A crane-hung beam swings on one steel pin, 49 mm in diameter, which passes through an upright 15 mm plate at the back. The plate alone is too thin a bearing for it.

- Datum: the plate's inner face. The part is fixed there for good, round a 51 mm hole.
- The pin goes in from behind, through plate and part, and on to a similar support in front. The two supports may be slightly out of line.
- A swinging link plate has its face 51 mm from the datum. The part keeps the link in place sideways, with 1 to 2 mm of play.
- Load from the pin: 20 kN, square to its axis, possibly all at the inner end. Twice that without permanent set.
- Greased; slow swings of up to 10°.
- 20 a year.

The pin needs length to bear on, and the thin plate needs the load spread over a wide ring. A plain sleeve gives both. I turn and bore it from S355, which welds well to structural plate.

It is 49.5 mm long, so the link has 1.5 mm of play. The pressure under the pin is 20,000 / (49 × 49.5) = 8 MPa.

The outside is 90 mm, which makes the wall 20 mm thick. With all the load at the inner end, the sleeve's root sees 20 kN × 49.5 mm / 64,700 mm³ = 15 MPa, and the large weld ring eases the plate.

The bore is 50 mm. The 1 mm of play lets the pin pass two supports that aren't quite in line. All edges have 1 mm chamfers, so the pin enters easily.

The part in FreeCAD (millimetres):

```python
"""Rear boss."""

import FreeCAD as App
import Part
from FreeCAD import Vector

CHEEK_IN = 124
PIN_BORE = 50
BOSS_D = 90
EYE_PLATE = 20
EYE_GAP = 90
EYE_Y, EYE_PLAY = 8, 1.5  # how far the link sits behind the middle of the beam, and its play beside this boss
BAR_END = EYE_GAP / 2 + EYE_PLATE
REAR_BOSS_LENGTH = CHEEK_IN - EYE_Y - BAR_END - EYE_PLAY


def sleeve(d, bore, length, edge=0.5):
    """A sleeve whose four edges are chamfered."""
    tube = Part.makeCylinder(d / 2, length).cut(Part.makeCylinder(bore / 2, length))
    return tube.makeChamfer(edge, [e for e in tube.Edges if isinstance(e.Curve, Part.Circle)])


result = sleeve(BOSS_D, PIN_BORE, REAR_BOSS_LENGTH, 1)
Part.show(result)
```
